The liquid and bubble of a spirit level vial are shut in by one cap, the vial's only seal, which must stay tight against mineral spirit from 0 to 50 °C. It closes an acrylic tube 9 mm across outside, whose bore is 6.2 mm at the mouth and narrows by 0.6° a side; measured from the rim, the first 5 mm of bore are free of the reading surface, and there is 2 mm of room above. The line closes 400,000 a year, with the tube standing upright and already filled.

Glue would have to cure next to the liquid, so the cap is welded ultrasonically. That asks for the tube's own plastic, acrylic, and for a small ridge to melt first. The ridge is a ring 7.4 mm across and 0.3 mm high, which lands near the middle of the tube's rim.

The flange is 8.4 mm across, 0.3 mm inside the tube's edge all round, so it does not foul the bed in which the tube lies. With the ridge, the cap stands 1.5 mm above the rim before welding.

A plug 6.1 mm across centres the cap with 0.1 mm of play. It is 2.3 mm long, well short of the reading surface, and its chamfered end finds the bore. The cap is injection moulded, parted under the flange and gated on the flange's rim, away from the weld.

CAD program (FreeCAD, mm):

```python
"""Vial cap."""

import math

import FreeCAD as App
import Part
from FreeCAD import Vector

DRAFT = 0.6
COVER_DRAFT = 2
LEAD_IN = 0.3
VIAL_END = 1.5
CAP_D, PLUG_D, PLUG_LONG, RIDGE_D, RIDGE_H = 8.4, 6.1, 2, 7.4, 0.3

cover_top_r = CAP_D / 2 - (VIAL_END - RIDGE_H) * math.tan(math.radians(COVER_DRAFT))
plug_end_r = PLUG_D / 2 - (PLUG_LONG + RIDGE_H) * math.tan(math.radians(DRAFT))


def turned(points):
    """Revolve a closed (radius, z) profile about the Z axis."""
    wire = Part.makePolygon([Vector(r, 0, z) for r, z in points + points[:1]])
    return Part.Face(wire).revolve(Vector(0, 0, 0), Vector(0, 0, 1), 360)


cap = turned(
    [
        (0, -PLUG_LONG),
        (plug_end_r, -PLUG_LONG),
        (PLUG_D / 2, RIDGE_H),
        (CAP_D / 2, RIDGE_H),
        (cover_top_r, VIAL_END),
        (0, VIAL_END),
    ]
)
plug_end_edge = min(cap.Edges, key=lambda e: e.CenterOfMass.z)
cap = cap.makeChamfer(LEAD_IN, [plug_end_edge])

# The ridge that melts into the tube's rim in the ultrasonic weld; the cap is drawn standing on it
ridge_tip = RIDGE_H - RIDGE_H / math.tan(math.radians(60))
ridge = turned(
    [
        (RIDGE_D / 2 - ridge_tip, 0),
        (RIDGE_D / 2 + ridge_tip, 0),
        (RIDGE_D / 2 + RIDGE_H, RIDGE_H),
        (RIDGE_D / 2 - RIDGE_H, RIDGE_H),
    ]
)

result = cap.fuse(ridge).removeSplitter()
Part.show(result)
```
